Design the holder for a toothed-belt idler that also tensions the belt. Datum is the idler's axis; the belt runs off toward +x.

The idler turns on ball bearings round a fixed hub, 24 mm long, which an M5 screw clamps in the holder. Its flanges are 27.2 mm in diameter. An M6 hexagon-head screw on the centre line pulls the holder toward -x. Its 4 mm high head sits between holder and idler, and its shank passes through a fixed bracket whose face is at x = -32. Leave space there for two thin nuts.

In a crash, a belt clamp comes as close as x = 14. Both belt runs together pull with 400 N. Smoke and dust are normal. Three per machine, 1800 a year.

The pull has to pass from an axle held at both ends to one central screw, which calls for a U. Laser-cutting and folding 3 mm S235 makes it in two bends. The axle holes are drilled in line after folding so that the idler runs true, and the part is blackened.

The inside width is the hub's 24 mm. The back's inner face lies at x = -19. That leaves the 4 mm screw head 1.4 mm from the idler's flanges, and 10 mm behind the back for the nuts. The arms end at x = 9, short of the clamp's 14 mm, with 6 mm of metal ahead of the axle hole.

The back is the weak place. Treated as simply supported over 27 mm, it sees 400 x 27 / 4 = 2700 N·mm. Beside its 6.6 mm hole the 20 mm wide strip has 20 mm³, so the stress is 134 MPa.

The part in OpenSCAD (millimetres):

```openscad
// Idler fork. About the idler's axis, which lies along y; the belt pulls toward +x.

$fn = 96;

CLEAR_5 = 5.5;
CLEAR_6 = 6.6;
BEND = 3;  // the inside radius of every bend
FORK_T = 3;
FORK_IN = 24;
FORK_BACK = 22;
FORK_W = 20;
FORK_END = 9;  // the tips of the arms, in x
eps = 0.01;

// A plate from x = back to x = end, with its two corners at the back rounded.
module outline(back, end, width, r) {
    hull() {
        for (side = [-1, 1])
            translate([back + r, side * (width / 2 - r)])
                circle(r);
        translate([end - 1, -width / 2])
            square([1, width]);
    }
}

// Folded sheet: two arms and the back between them.
module fold() {
    linear_extrude(FORK_W, center = true)
        difference() {
            outline(-FORK_BACK, FORK_END, FORK_IN + 2 * FORK_T, BEND + FORK_T);
            outline(-FORK_BACK + FORK_T, FORK_END + eps, FORK_IN, BEND);
        }
}

y = FORK_IN / 2 + FORK_T;

difference() {
    fold();
    rotate([90, 0, 0])
        cylinder(d = CLEAR_5, h = 2 * y + 2 * eps, center = true);
    translate([-FORK_BACK - eps, 0, 0])
        rotate([0, 90, 0])
            cylinder(d = CLEAR_6, h = FORK_T + 2 * eps);
}
```
